Two of these columns tie the deck and the roof of a robot's cabin together, 696 mm apart, one on each flank. Take the middle of the column's outer face at deck level as datum. Both plates offer holes for M6 screws 16 mm inward and 13 mm to either side. A rear panel is screwed to the outer face with M3, at heights of 173, 325, 477 and 629 mm. A side cover's lugs meet the front flank with M4 screws, 16.6 mm inward and 20 mm from the column's middle, at 217, 427 and 672 mm. That flank must face straight ahead, although the outer face is turned 4.7 degrees from the robot's side. Inward there is 31 mm of room. A guest's push can load each column with 45 N sideways at the top. Yearly volume is 2,000, for both flanks.

A long part with one section and screws in its ends suits an extrusion: 6063-T6, sawn to 696 mm.

The section is a box 30 mm deep, about 43 mm wide outside and 38 mm inside, with 3 mm walls that grow to 5 mm at the outer face. Both flanks taper by 4.7 degrees, so the front one is square to the robot on either side. Lug holes in both flanks let one part serve left and right.

Two screw ports lie in the section and are tapped M6 at each end. A 2.5 mm slot opens them to the hollow, so the die needs only one core.

As a cantilever, the column sees 45 N × 696 mm = 31 N m. With a section modulus of about 3,500 mm³ that is 9 MPa. The end screws, 14 mm from the edge they pry against, each take 31 / (2 × 0.014) = 1.1 kN, which M6 carries easily.

The M3 and M4 threads are tapped through the wall.

CAD program (FreeCAD, mm):

```python
"""Upright."""

import math
import FreeCAD as App
import Part
from FreeCAD import Vector

WALL = 3
SHEET = 2
SIDES = (1, -1)
UP = Vector(0, 0, 1)
FRONT = Vector(0, -1, 0)
LEFT = Vector(1, 0, 0)
BODY = (216, 67, 185, 1300, -272, 85, 700)
DECK_TOP = 313
TIER = 349
BACK_SUNK = 4
BACK_SCREWS = [(82, 486 + 152 * k) for k in range(4)]
ROOF_Z = DECK_TOP + 2 * TIER - SHEET
UPRIGHT_DEPTH, UPRIGHT_PORT = 30, (-16, 13)
SPINE_LUG = (193.5, 60)
SPINE_LUG_Z = (530, 740, 985)


def outline(length, *corners):
    """A polygon's prism; a corner's third number is its radius."""
    points = [Vector(c[0], c[1], 0) for c in corners]
    solid = Part.Face(Part.makePolygon(points + points[:1])).extrude(UP * length)
    for x, y, *r in corners:
        if r:
            middle = Vector(x, y, length / 2)
            edges = [e for e in solid.Edges if e.CenterOfMass.distanceToPoint(middle) < 0.01]
            solid = solid.makeFillet(r[0], edges)
    return solid


def bore(d, depth, places):
    """Drills that reach depth to either side of each place, along its axis."""
    return [Part.makeCylinder(d / 2, 2 * depth, point - way * depth, way) for point, way in places]


def flank(y, z, inset=0, side=1):
    """The point on the body's side at y and z, and the direction outward."""
    half, widest, hip_r, side_r = BODY[:4]
    r = side_r if y < widest else hip_r
    out = Vector(side * math.sqrt(r * r - (y - widest) ** 2), y - widest, 0).normalize()
    return Vector(side * (half - r), widest, z) + out * (r - inset), out


def upright_place(side, z=DECK_TOP):
    origin, out = flank(BACK_SCREWS[0][0], z, BACK_SUNK + WALL, side)
    return App.Placement(origin, App.Rotation(UP, math.degrees(math.atan2(out.y, out.x))))


def upright_side(x, inset=0):
    """The section tapers, so that its front is square to the robot and takes the spine cover's lugs."""
    at = upright_place(1)
    x_dir = at.Rotation.multVec(Vector(1, 0, 0))
    return (at.Base.y + x * x_dir.y - SPINE_LUG[1]) / x_dir.x - inset


def upright_taper(outer, inner, inset, r):
    return [(x, way * upright_side(x, inset), r) for x, way in ((outer, 1), (inner, 1), (inner, -1), (outer, -1))]


def upright_profile(length):
    port_x, port_y = UPRIGHT_PORT
    ports = [Vector(port_x, way * port_y, 0) for way in SIDES]
    void = outline(length, *upright_taper(-5, WALL - UPRIGHT_DEPTH, WALL, 1))
    void = void.cut([Part.makeCylinder(11 / 2, length, p) for p in ports])
    slot = Part.makeBox(2.5, 2 * port_y, length, Vector(port_x - 2.5 / 2, -port_y, 0))
    body = outline(length, (0, -3), (0, 3), *upright_taper(-2, -UPRIGHT_DEPTH, 0, 2))
    body = body.cut(void).cut(slot)
    return body.cut([Part.makeCylinder(2.5, length, p) for p in ports])


def upright_lug_holes():
    """On both flanks, as one upright serves either side."""
    places = []
    for side in SIDES:
        local = upright_place(side).inverse()
        way = local.Rotation.multVec(FRONT)
        for z in SPINE_LUG_Z:
            places.append((local.multVec(Vector(side * SPINE_LUG[0], SPINE_LUG[1], z)), way))
    return places


def make_upright():
    length, ports = ROOF_Z - DECK_TOP, [(UPRIGHT_PORT[0], way * UPRIGHT_PORT[1]) for way in SIDES]
    upright = upright_profile(length)
    holes = bore(6, 20, [(Vector(x, y, z), UP) for z in (0, length) for x, y in ports])
    holes += bore(3, 6, [(Vector(0, 0, z - DECK_TOP), LEFT) for y, z in BACK_SCREWS])
    holes += bore(4, 7, upright_lug_holes())
    return upright.cut(holes).removeSplitter()


result = make_upright()
Part.show(result)
```
